A 14 g toy creeps toward −x as a spinning weight shakes it. Design the six springy legs that turn the shaking into steps, as one piece. Datum in mm: table z = 0, y = 0 at the centre.

- Shaking force: 0.28 N at 125 turns a second, at x −21.8.
- Carrier: an ABS roof, x −26.1 to 16.5, 11.2 wide, lower edge z 12.5. Each side has windows 2.2 wide from z 13.5 up, at x −18.5, −13.6, −8.5 and 9.6.
- The tub below is 11.2 wide as well, and the legs must clear it.
- The piece also holds down a motor (Ø6, axis z 9.5) at x −13.6, between roof ribs at x −15.9 and −11.3. The motor lifts with 1.3 N. The roof sinks 0.3 in assembly.
- Shell ribs at x −17 and 13 bear on its sides, with faces at y ±7.16 at z 15.
- Rigid limb tips hang at about z 2.1 before the legs take any load, and must never touch the table.
- Yearly need: 300,000.

The legs must flex at every turn yet hold the limb tips off the table. I choose SEBS rubber of 75 Shore A, in a grade that bonds to ABS, and mould it straight onto the roof. The front pair should then sink about 0.25 mm, which needs testing.

Each leg leans back 20 degrees, so a downward push bends it and carries the toy forward. Fore and aft it tapers from 4.2 mm at the root to 1.5 mm just above its round foot; across, it is about 2 mm at mid-length. A splay of 4 degrees keeps it clear of the tub.

A closed band 1.8 mm thick along the sides joins the legs and gives the shell's ribs 0.15 mm to squeeze. The bond is not trusted alone: rubber runs through the windows into heads 3 mm wide, which must squeeze by over a quarter to pull back through 2.2 mm. A hard tug on a leg might still do that, so it needs a pull test.

At x −13.6 it crosses under the roof and ends in a pad of 1.8 by 3 mm. Once the roof has sunk, the motor squeezes it 0.5 mm, for an estimated 7 N.

CAD program (FreeCAD, mm):

```python
"""Leg carrier."""

import math
import FreeCAD as App
import Part
from FreeCAD import Vector

WALL, DRAFT = 1.1, 1
SEAM = 12.5
EAVE = 15
CORE_PLAN = [(-26.1, 0), (-25.1, 3.9), (-23, 5.2), (-18, 5.6), (14.3, 5.6), (16.5, 0)]  # at the seam
ROOF = [(-23, 0, 15.5), (-22, 2.8, 15.4), (4, 0, 18.7), (4, 3.5, 18), (13.8, 0, 16.3), (13, 3, 16.1)]  # ridge and shoulders
LIP = 1.1  # the roof's ribs reach this far into the tub and locate it
WELD_SINK = 0.3
BAND_PLAN = [(-27.1, 0), (-25.8, 4.5), (-23, 6.6), (-20.4, 7.4), (15.2, 7.4), (17.4, 1)]  # the rubber band that carries the legs
BAND_DRAFT = 2
ANCHORS, ANCHOR_W, ANCHOR_SILL, ANCHOR_Y = (-18.5, -8.5, 9.6), 2.2, 13.5, 3.8  # the windows: x, width, lower edge, inner edge
HEAD_W, HEAD_Y, HEAD_FOOT = 3, 3.1, 12.7  # the heads lap them on all four sides
FOOT_X, LEG_PITCH, LEG_Y, LEG_SPLAY = -1.4, 13, 6.55, 4  # the middle foot; the roots' distance from the middle; degrees outward, clear of the tub
LEG = [(13, 4.7, 2.1, 0.75), (8.9, 3.55, 1.65, 1), (4.8, 2.1, 1.2, 1), (0.7, 0.25, 0.75, 0.7)]  # z, ahead of the foot, half sizes along x and y
MOTOR_D = 6
MOTOR_L = 10
MOTOR_X, MOTOR_Z = -18.5, 9.5  # the middle of its front face
SADDLES = (MOTOR_X + 2.6, MOTOR_X + 7.2)
PAD_X, PAD_L, PAD_W, PAD_SQUEEZE = sum(SADDLES) / 2, 1.8, 3, 0.5  # its squeeze once welded
BAND_Y = max(y for x, y in BAND_PLAN)


def both(half):
    """A whole outline from its +y half."""
    return [*half, *((x, -y) for x, y in reversed(half) if y)]


def inset(points, by):
    """The polygon with all its sides moved inward."""
    turn = math.copysign(1, sum(a[0] * b[1] - a[1] * b[0] for a, b in zip(points, [*points[1:], points[0]])))
    moved = []
    for k, corner in enumerate(points):
        a, b, c = (Vector(p[0], p[1], 0) for p in (points[k - 1], corner, points[(k + 1) % len(points)]))
        n, m = (Vector(-side.y, side.x, 0).normalize() * turn for side in (b - a, c - b))
        p = b + (n + m) * (by / max(1 + n.dot(m), 0.6))
        moved.append((p.x, p.y))
    return moved


def lean(high, draft):
    return high * math.tan(math.radians(draft))


def polygon(points):
    """A closed wire through the points."""
    corners = [Vector(*p) for p in points]
    return Part.makePolygon([*corners, corners[0]])


def skin(*runs):
    """A solid lofted through runs of wires, each run starting where the last one ended."""
    sides = [face for wires in runs for face in Part.makeLoft(wires, False, False, False, 8).Faces]
    return Part.Solid(Part.Shell([Part.Face(runs[0][0]), *sides, Part.Face(runs[-1][-1])]))


def pair(*shapes):
    """The shapes and their mirror images."""
    return [*shapes, *(s.mirror(Vector(0, 0, 0), Vector(0, 1, 0)) for s in shapes)]


def solid_of(points):
    """A faceted body, symmetric about the centre plane, from its +y corners."""
    corners = [Vector(*p) for p in [*points, *((x, -y, z) for x, y, z in points if abs(y) > 1e-6)]]
    middle = sum(corners, Vector(0, 0, 0)) * (1 / len(corners))

    # each plane through three corners with no corner outside it carries a facet
    sides = {}
    for i, a in enumerate(corners):
        for j in range(i):
            for k in range(j):
                n = (corners[j] - a).cross(corners[k] - a)
                if n.Length < 1e-6:
                    continue
                n.normalize()
                if n.dot(a - middle) < 0:
                    n = n * -1
                heights = [n.dot(p - a) for p in corners]
                if max(heights) < 1e-6:
                    sides[tuple(q for q, h in enumerate(heights) if h > -1e-6)] = n

    faces = []
    for side, n in sides.items():
        rim = [corners[q] for q in side]
        centre = sum(rim, Vector(0, 0, 0)) * (1 / len(rim))
        u = (rim[0] - centre).normalize()
        v = n.cross(u)
        rim = sorted(rim, key=lambda p: math.atan2((p - centre).dot(v), (p - centre).dot(u)))
        faces.append(Part.Face(polygon(rim)))
    return Part.Solid(Part.Shell(faces))


def facets(plan, levels):
    """A body with flat sides through a plan, drawn in at each (height, inset)."""
    return Part.makeLoft([polygon([(x, y, z) for x, y in inset(both(plan), by)]) for z, by in levels], True, True)


def block(x0, x1, y0, y1, z0, z1, draft=0.5):
    """A rib, boss or pocket that has its size at z0 and narrows toward z1."""
    by = lean(abs(z1 - z0), draft)
    return Part.makeLoft([polygon([(x0 + k, y0 + k, z), (x1 - k, y0 + k, z), (x1 - k, y1 - k, z), (x0 + k, y1 - k, z)]) for z, k in ((z0, 0), (z1, by))], True, True)


def roof(wall=0):
    """The upper housing's outer body, or the room in it."""
    low = SEAM - wall
    plan = lambda z: [(x, y, z) for x, y in inset(both(CORE_PLAN), wall + lean(z - SEAM, DRAFT))[: len(CORE_PLAN)]]
    return solid_of([*plan(low), *plan(EAVE - 0.7 * wall), *((x, y * (1 - 0.1 * wall), z - 1.04 * wall) for x, y, z in ROOF)])


def windows():
    """The notches in the roof's sides that the rubber runs through."""
    return pair(*(block(x - ANCHOR_W / 2, x + ANCHOR_W / 2, ANCHOR_Y, BAND_Y, ANCHOR_SILL, 19, -3) for x in (*ANCHORS, PAD_X)))


def driving_leg(foot):
    """A tapered rubber leg on the +y side that curves back to a round foot."""

    def section(z, ahead, rx, ry):
        centre = Vector(foot - ahead, LEG_Y + lean(SEAM - z, LEG_SPLAY), z)
        return Part.Wire([Part.Ellipse(centre, rx, ry).toShape()])

    z, ahead, rx, ry = LEG[-1]
    toe = [section(z * (1 - math.sin(t) / math.sin(math.radians(70))), ahead * (1 - math.sin(t)), rx * math.cos(t), ry * math.cos(t)) for t in map(math.radians, (35, 70))]
    shank = [section(*row) for row in LEG]
    return skin(shank, [shank[-1], *toe])


def make_keys():
    """The rubber inside the roof and in its windows."""
    half = WALL / 2 + 0.05
    ribs = [block(x - half, x + half, -BAND_Y, BAND_Y, 19, SEAM - LIP) for x in SADDLES]  # over the motor
    heads = pair(*(block(x - HEAD_W / 2, x + HEAD_W / 2, HEAD_Y, ANCHOR_Y + 1.3, HEAD_FOOT, 19, -DRAFT) for x in ANCHORS))
    bridge = block(*SADDLES, -ANCHOR_Y - 1.3, ANCHOR_Y + 1.3, ANCHOR_SILL - 0.3, 19, 0)  # the bridge between the roof's ribs
    for rib in ribs:
        bridge = bridge.cut(rib)
    pad = block(PAD_X - PAD_L / 2, PAD_X + PAD_L / 2, -PAD_W / 2, PAD_W / 2, MOTOR_Z + MOTOR_D / 4, ANCHOR_SILL, -DRAFT)
    motor = Part.makeCylinder(MOTOR_D / 2, MOTOR_L, Vector(MOTOR_X + MOTOR_L, 0, MOTOR_Z + WELD_SINK - PAD_SQUEEZE), Vector(-1, 0, 0))
    pad = pad.cut(motor)
    inner = bridge.multiFuse([pad, *heads]).common(roof(WALL))
    outer = roof()
    return inner.multiFuse([window.common(outer) for window in windows()]).removeSplitter()


def make_leg_carrier():
    band = facets(BAND_PLAN, [(SEAM, 0), (EAVE, lean(EAVE - SEAM, BAND_DRAFT))])
    band = band.makeChamfer(0.3, [e for e in band.Edges if e.CenterOfMass.z > EAVE - 0.01])
    core = facets(CORE_PLAN, [(SEAM - 1, -lean(1, DRAFT)), (EAVE + 1, lean(EAVE + 1 - SEAM, DRAFT))])
    carrier = band.cut(core).fuse(make_keys())
    legs = pair(*(driving_leg(FOOT_X + k * LEG_PITCH) for k in (-1, 0, 1)))
    return carrier.multiFuse(legs).removeSplitter()


result = make_leg_carrier()
Part.show(result)
```
